- Joins a rubber foot to the hollow shaft of a hopping robot's leg. Datum: the shaft's end face, z = 0.
- Shaft: 15.6 mm outside at its end, tapped 1/2-28 UNEF, 10 mm deep.
- Foot: a bought bumper 25.4 mm across and 9 mm high, with its tip at z = 19.5. Its M3 screw reaches 6 mm below the foot's base.
- A guide bush of 16.5 mm bore must slide over this part to reach the shaft.
- A wire coil of 15.4 mm bore must spring over this part to reach the shaft.
- Landing: 1,000 N on the foot, 607 of it sideways and 795 along the leg.
- Has to be tightened hard by hand, with the shaft held at its far end.
- 24 a year.

The foot's tip and height set the length: 19.5 - 9 = 10.5 mm. The body is 16 mm across, wide enough to seat on the shaft's whole end and small enough for the coil to pass, and for the bush, with 0.5 mm to spare.

An 8 mm stud fills most of the tapped hole. Behind its thread is a relief, 11.4 mm by 2, so that the shoulder seats fully. That is the weakest section: 607 N at 21.5 mm gives 13 N m and 90 MPa, which suits 6061-T6, turned from bar.

The M3 hole is tapped 8 mm deep for the 6 mm of screw. Two 2.5 mm holes, 10 mm apart in the outer face, take a pin driver. The foot covers them.

The part in FreeCAD (millimetres):

```python
"""Spacer."""

import FreeCAD as App
import Part
from FreeCAD import Vector

LEAD_IN, EDGE_BREAK = 0.5, 0.3
M3 = 3
M3_DRILL = 2.5
PIN_HOLE_D, PIN_HOLE_DEPTH = 2.5, 2.5  # in pairs, for a two-pin driver
SPACER_Z = 160.5
FOOT_Z = 171
TIP_THREAD_D = 12.7
SPACER_D = 16
SPACER_L = FOOT_Z - SPACER_Z
STUD_L, STUD_RELIEF_D, STUD_RELIEF_W = 8, 11.4, 2
FOOT_TAP, FOOT_DRILL = 8, 10  # M3
SPACER_PINS = 10  # between the driver's holes under the foot


def half_section(*corners):
    """The outline of a turned piece, as (radius, height) corners."""
    points = [Vector(r, 0, z) for r, z in corners]
    return Part.Face(Part.makePolygon(points + points[:1]))


def hole(x, diameter, depth):
    """A drill's body, going down from the spacer's top."""
    return Part.makeCylinder(diameter / 2, depth, Vector(x, 0, SPACER_L), Vector(0, 0, -1))


spacer = half_section(
    (0, -STUD_L), (TIP_THREAD_D / 2 - 2 * LEAD_IN, -STUD_L), (TIP_THREAD_D / 2, 2 * LEAD_IN - STUD_L),
    (TIP_THREAD_D / 2, -STUD_RELIEF_W), (STUD_RELIEF_D / 2, -STUD_RELIEF_W), (STUD_RELIEF_D / 2, 0), (SPACER_D / 2, 0),
    (SPACER_D / 2, SPACER_L - EDGE_BREAK), (SPACER_D / 2 - EDGE_BREAK, SPACER_L), (0, SPACER_L),
).revolve(Vector(0, 0, 0), Vector(0, 0, 1), 360)
spacer = spacer.cut(hole(0, M3, FOOT_TAP))
spacer = spacer.cut(hole(0, M3_DRILL, FOOT_DRILL))
for x in (-SPACER_PINS / 2, SPACER_PINS / 2):
    spacer = spacer.cut(hole(x, PIN_HOLE_D, PIN_HOLE_DEPTH))

result = spacer.removeSplitter()
Part.show(result)
```
